In a benchtop machine that heat-seals foil onto 96-well plates, this part passes the force of four springs, 260 N at most, to an aluminium platen below it that reaches 200 °C. From its centre, x across and y lengthwise, the springs, 12 mm in outside diameter, stand at (±32, ±46) round shoulder screws with M5 threads 9.5 mm long; two insulating strips of 44 × 14 mm lie beneath at y = ±45, and M4 screws run down through them into the platen at (±16, ±45). An 8 mm inductive switch looks down at metal at (31, −22), a thermal cut-out on the middle of the platen, with screws at y = ±12, rises 14 mm above the strips and needs room for its wires and reset button, suction-cup stems begin at y = ±57.5, and 300 are needed a year.

The springs stand close to the strips, so the plate bends little. From a spring to the end of a strip is 10 mm, and the end band is 36.5 mm wide: 65 N × 10 / (36.5 × 10² / 6) = 1.1 MPa. The thickness of 10 mm comes from the shoulder screws, whose 9.5 mm threads it takes whole.

I cut it from flat aluminium plate by laser, then drill and tap it. The outline is 84 × 111 mm, which stays 2 mm clear of the cup stems. An opening of 44 × 38 mm lets the cut-out through and leaves its screws and button within reach. The 20 mm bands beside it give the switch metal to see.

The platen grows more than this plate. At a screw 48 mm from the centre that is at most 48 × 0.0000236 × 180 = 0.20 mm, so the M4 holes are 4.5 mm, with 0.25 mm of play all round.

The part in OpenSCAD (millimetres):

```openscad
// Pressing plate.

$fn = 96;

thick = 10;
clear_m4 = 4.5;
platen_w = 84;
platen_l = 111;
insulator_y = [-45, 45];
platen_screw_x = [-16, 16];
platen_screws = [for (x = platen_screw_x, y = insulator_y) [x, y]];
cutout_room = [44, 38];
springs = [for (x = [-32, 32], y = [-46, 46]) [x, y]];
eps = 0.01;

// A rectangle with corners of radius r, extruded up from z = 0.
module slab(w, h, t, r) {
    linear_extrude(t)
        offset(r)
            square([w - 2 * r, h - 2 * r], center = true);
}

// Through holes along z.
module holes(d, points) {
    for (p = points)
        translate([p[0], p[1], -eps])
            cylinder(d = d, h = thick + 2 * eps);
}

difference() {
    slab(platen_w, platen_l, thick, 3);
    translate([0, 0, -eps])
        slab(cutout_room[0], cutout_room[1], thick + 2 * eps, 6);
    holes(clear_m4, platen_screws);
    holes(5, springs);
}
```
